We need 2,000 legs a year for a chest of drawers, four to each. The datum is the point where the leg's axis meets the flat underside of the case, 210 mm above the floor.

For stability the foot stands 37 mm further out than that point, in line with a base rail that comes from the inside. The rail is 30 mm thick and 56 mm high, with its top against the case. Its end face leans 10 degrees, parallel to the leg's axis, and is 21 mm from it. A hard glide, 25 mm across and 2 mm thick, goes under the foot.

Above is the case's bottom, 18 mm of solid wood. The case's front edge is 49 mm from the datum and at 39 degrees to the rail, and the leg must not show beyond it.

Fully loaded and with all its drawers open, the chest puts about 740 N on each front leg. If a foot catches on the floor, it also takes 300 N sideways. The leg is in plain view.

The sideways load bends the leg most near its top, so I taper it from 60 mm there to 32 mm at the foot, which still carries the 25 mm glide. With 300 N at the foot, the stress beside the dowel holes is about 4 MPa. It is turned teak, grain lengthwise.

The axis leans 10 degrees. Both ends are cut at that angle, so they lie level on floor and case. I turn the cone 8 mm over-long at each end to leave wood for those cuts. A flat 21 mm from the axis seats the rail, with two 10 mm dowel holes square to it, 31 mm deep.

Two 3.5 mm pilots in the top take screws from the case. They stand 13 mm to either side of the axis, so the screws pass clear of the dowels, and are deep enough for 36 mm of screw. The foot's edge is rounded to 3 mm against splintering.

CAD program (FreeCAD, mm):

```python
"""Leg. The origin is where its axis meets the foot's underside; z runs up the axis and +x faces the rail. The brief's datum is at z = LEG_L."""

import FreeCAD as App
import Part
from FreeCAD import Vector
from math import cos, radians, tan

CLEARANCE = 210  # floor to case
PANEL = 18
GLUE_ROOM = 1  # under each end of a dowel
FRAME_SCREW = dict(d=5, length=50, head=14, head_h=3, pilot=3.5)  # washer head, from the case into the leg
TIP_ROOM = 0.5  # under a screw's point
LEG_TOP, LEG_FOOT, FOOT_R, LEAN = 60, 32, 3, 10
GLIDE_T = 2
LEG_L = (CLEARANCE - GLIDE_T) / cos(radians(LEAN))
LEG_SPARE = 8  # turned past both ends, for the leaning cuts
LEG_FLAT = 21  # from the leg's axis to the rail's seat
RAIL_H = 56
BASE_DOWEL, BASE_DOWEL_L = 10, 60
LEG_BORE = BASE_DOWEL_L / 2 + GLUE_ROOM
BASE_DOWELS = (15, 39)  # below the rail's top
LEG_SCREWS = [(-3, y) for y in (-13, 13)]  # down through the bottom into a leg's top, on both sides of its dowels
BASE_SINK = 4
FOOT_PLANE, CROWN_PLANE = (
    App.Placement(Vector(0, 0, z), App.Rotation(Vector(0, 1, 0), -LEAN))
    for z in (0, LEG_L)
)


def pilot(screw, grip):
    """Diameter and depth of the pilot hole for a screw that first passes so much."""
    return screw["pilot"], screw["length"] - grip + TIP_ROOM


PILOT_D, PILOT_DEPTH = pilot(FRAME_SCREW, PANEL - BASE_SINK)


def leg_seat(depth):
    """On the leg's flat, so far below the case."""
    z = LEG_L + LEG_FLAT * tan(radians(LEAN)) - depth / cos(radians(LEAN))
    return Vector(LEG_FLAT, 0, z)


def leg_radius(z):
    return (LEG_FOOT + (LEG_TOP - LEG_FOOT) * z / LEG_L) / 2


# between the leaning cuts at foot and crown
span = Part.makeBox(
    4 * LEG_TOP, 4 * LEG_TOP, CLEARANCE - GLIDE_T, Vector(-2 * LEG_TOP, -2 * LEG_TOP, 0)
)
span.Placement = FOOT_PLANE
seat = Part.makeBox(
    LEG_TOP,
    LEG_TOP,
    2 * RAIL_H / cos(radians(LEAN)),
    leg_seat(RAIL_H) - Vector(0, LEG_TOP / 2, 0),
)

leg = Part.makeCone(
    leg_radius(-LEG_SPARE),
    leg_radius(LEG_L + LEG_SPARE),
    LEG_L + 2 * LEG_SPARE,
    Vector(0, 0, -LEG_SPARE),
).common(span)
foot = min(leg.Faces, key=lambda face: face.CenterOfMass.z)
leg = leg.makeFillet(FOOT_R, foot.Edges).cut(seat)

for depth in BASE_DOWELS:
    leg = leg.cut(
        Part.makeCylinder(BASE_DOWEL / 2, LEG_BORE, leg_seat(depth), Vector(-1, 0, 0))
    )
for x, y in LEG_SCREWS:
    hole = Part.makeCylinder(PILOT_D / 2, PILOT_DEPTH, Vector(x, y, 0), Vector(0, 0, -1))
    hole.Placement = CROWN_PLANE
    leg = leg.cut(hole)

result = leg
Part.show(result)
```
